A hand orthosis pulls each finger open by its tip, and the plate on the nail side carries that pull. Its datum is the axis of a 1.2 mm spring leg that crosses the finger and on which the plate swivels freely; a crimped ferrule, 3 mm in diameter and 3 mm long, sits on the leg at the centre and must keep it from coming out. With 1.5 mm of foam, 12 mm wide, between them, the back of the finger lies 8.5 mm below the axis and the finger's end 13.5 mm ahead, where up to 10 N must be taken without the plate sliding back. A tape 14 mm wide straps the finger on, and a 0.4 mm nylon line has to run along the centre, 5.5 mm below the axis, to a crimp at the front. We make forty a year, for skin with little feeling.

Small, rounded and needed in tens, it suits sintered PA12; the holes for leg and line are drilled clear afterwards. The body is a plate 17 mm wide and 3 mm thick. At the rear a nose rises round the 1.6 mm leg hole, with a slot 3.8 mm wide in which the ferrule is trapped. From the nose to the front edge there are 14.7 mm, just enough for the tape.

A lip 12 mm deep and 2 mm thick hooks over the finger's end, so the pull doesn't drag the plate along the finger. Its inner corner is cupped to 4.5 mm radius, to follow the fingertip and stiffen the root. Even with 10 N at the lip's free edge, the section below the cup sees 10 × 7.5 / 9.3 = 8 MPa. The line runs lengthwise in a 1.2 mm bore inside the plate's thickness, which keeps it centred on the finger.

The model, in build123d:

```python
"""Fingertip plate."""

from build123d import *

LEAD_IN = 0.3
NAIL_W, NAIL_L, NAIL_TOP, NAIL_T, NAIL_EDGE_R = 17, 17, -4, 3, 1
NOSE_L, NOSE_TOP, NOSE_HOLE_D = 4.6, 2.3, 1.6
NOSE_SLOT_W = 3.8
TOE_W, TOE_T, TOE_H, TOE_R, TOE_CUP_R, TOE_EDGE_R = 14, 2, 12, 3, 4.5, 0.8
TIP_PAD_W = 12
LINE_BORE = 1.2
LINE_Z = NAIL_TOP - NAIL_T / 2
ON_FLOOR = (Align.CENTER, Align.CENTER, Align.MIN)

underside = NAIL_TOP - NAIL_T
with BuildPart() as plate:
    with BuildSketch(Plane.YZ.offset(NOSE_L / 2)):
        with Locations((0, NAIL_TOP - NAIL_T / 2)):
            RectangleRounded(NAIL_W, NAIL_T, NAIL_EDGE_R)
    extrude(amount=-NAIL_L - NOSE_L / 2)
    # nose, slotted for the leg's ferrule
    with BuildSketch(Plane.XZ) as nose:
        with Locations((0, NOSE_TOP)):
            Rectangle(NOSE_L, NOSE_TOP - NAIL_TOP + NAIL_T / 2, align=(Align.CENTER, Align.MAX))
        fillet(nose.vertices().group_by(Axis.Y)[-1], NAIL_EDGE_R)
    extrude(amount=NAIL_W / 2, both=True)
    with Locations((0, 0, NAIL_TOP)):
        Box(NOSE_L, NOSE_SLOT_W, NOSE_TOP - NAIL_TOP, align=ON_FLOOR, mode=Mode.SUBTRACT)
    # lip, cupped round the finger's end
    with BuildPart(mode=Mode.PRIVATE) as lip:
        with BuildSketch(Plane.YZ.offset(-NAIL_L)) as toe:
            with Locations((0, underside)):
                Rectangle(TOE_W, TOE_H, align=(Align.CENTER, Align.MAX))
            fillet(toe.vertices().group_by(Axis.Y)[0], TOE_R)
        extrude(amount=TOE_T)
        fillet(lip.faces().filter_by(Axis.X).edges().filter_by(lambda edge: edge.center().Z < underside - 1), TOE_EDGE_R)
        with BuildSketch(Plane.XZ):
            with Locations((TOE_T - NAIL_L + TOE_CUP_R, underside - TOE_CUP_R)):
                Rectangle(TOE_CUP_R, TOE_CUP_R, align=(Align.MAX, Align.MIN))
                Circle(TOE_CUP_R, mode=Mode.SUBTRACT)
        extrude(amount=TIP_PAD_W / 2, both=True)
    add(lip.part)
    with Locations(Plane.XZ.offset(NAIL_W / 2)):
        CounterSinkHole(NOSE_HOLE_D / 2, NOSE_HOLE_D / 2 + LEAD_IN, counter_sink_angle=90)
    with Locations(Plane.YZ):
        with Locations((0, LINE_Z)):
            Hole(LINE_BORE / 2)

result = plate.part
```
